Sixteen push keys on an audio unit must rest forward without rattling, and come back softly after a press. One part behind them all should see to it. Millimetres from the first column, at mid-height.
- Key frames form one flat face. The keys' rims stand 2.3 in front of it.
- Fourteen small keys: columns at 0, 16, 80, 96, 112, 128 and 144, rows at ±7.5. Rim 14.9 x 13.9 outside, 12.6 x 11.6 inside. Guide ribs within 12.3 x 11.3 pass through.
- Two tall rocking keys at 32 and 48: rim 14.9 x 28.3 outside, 12.6 x 26 inside. A block 12.2 x 5 passes through in the middle of each.
- A screwdriver must reach two screws at 64, ±9, after this part is on.
- Return force about 0.3 N on a small key, since the switches behind already need 1.3 N.
- 4,000 a year.

A light, even force on sixteen rims suggests soft foam; separate springs would mean sixteen or more small parts to place. The cushion is one piece of self-adhesive polyurethane foam, 3 mm thick, stuck to the frames. The rims stand 2.3 mm off, so they squeeze it by 0.7 mm. I estimate that at 0.3 N for a small key.

Each small key has a hole of 12.4 x 11.2 mm, close round its guide ribs, so the whole rim lies on foam. The tall keys have slots of 12.4 x 26.2 mm; foam under both ends centres them. A third slot of the same size, at 64, lets the screwdriver through.

The outline is 162.4 x 32.2 mm. That leaves webs of 3.6 mm or more between holes and 3 mm at the edges, enough for a steel-rule die to cut and for a hand to place without tearing.

CAD program (FreeCAD, mm):

```python
"""Key cushion. The first column is at x = 16, so every x here is 16 more than in the brief; y = 0 is mid-height, and z = 0 is the face stuck to the frames."""

import FreeCAD as App
import Part
from FreeCAD import Vector

KEY_X = 16
KEY_Z = 15
CUSHION_T, CUSHION_WEB, CUSHION_HOLE = 3, 3, (12.4, 11.2)  # soft foam that the keys' rims squeeze by 0.7, about 0.3 N each
FRAMES = [(24, 2), (56, 2), (104, 2), (144, 3)]  # middle and columns
TALL_X = FRAMES[1][0]
COLUMNS = [x + KEY_X * (i - (n - 1) / 2) for x, n in FRAMES for i in range(n)]
SWITCHES = [(x, z) for x in COLUMNS for z in (KEY_Z / 2, -KEY_Z / 2)]
TALL_KEYS = [x for x in COLUMNS if abs(x - TALL_X) < KEY_X]
KEYS = [(x, z) for x, z in SWITCHES if x not in TALL_KEYS]
KEYBOARD_SCREWS = [(2, 0), (80, 9), (80, -9), (175, 0)]
CUSHION_SLOT = (CUSHION_HOLE[0], CUSHION_HOLE[1] + KEY_Z)  # behind the tall keys, and before the two middle screws
CUSHION_SLOTS = [(x, 0) for x in (*TALL_KEYS, KEYBOARD_SCREWS[1][0])]
CUSHION_X = (COLUMNS[0] + COLUMNS[-1]) / 2
CUSHION = (COLUMNS[-1] - COLUMNS[0] + CUSHION_SLOT[0] + 2 * CUSHION_WEB, CUSHION_SLOT[1] + 2 * CUSHION_WEB)
MASK_R = 1


def block(size, x, y):
    """A box as thick as the cushion, with its middle at x, y."""
    return Part.makeBox(size[0], size[1], CUSHION_T, Vector(x - size[0] / 2, y - size[1] / 2, 0))


holes = [block(CUSHION_HOLE, x, y) for x, y in KEYS]
holes += [block(CUSHION_SLOT, x, y) for x, y in CUSHION_SLOTS]
cushion = block(CUSHION, CUSHION_X, 0).cut(Part.makeCompound(holes))
upright = [e for e in cushion.Edges if e.BoundBox.ZLength > CUSHION_T / 2]
cushion = cushion.makeFillet(MASK_R, upright)

result = cushion
Part.show(result)
```
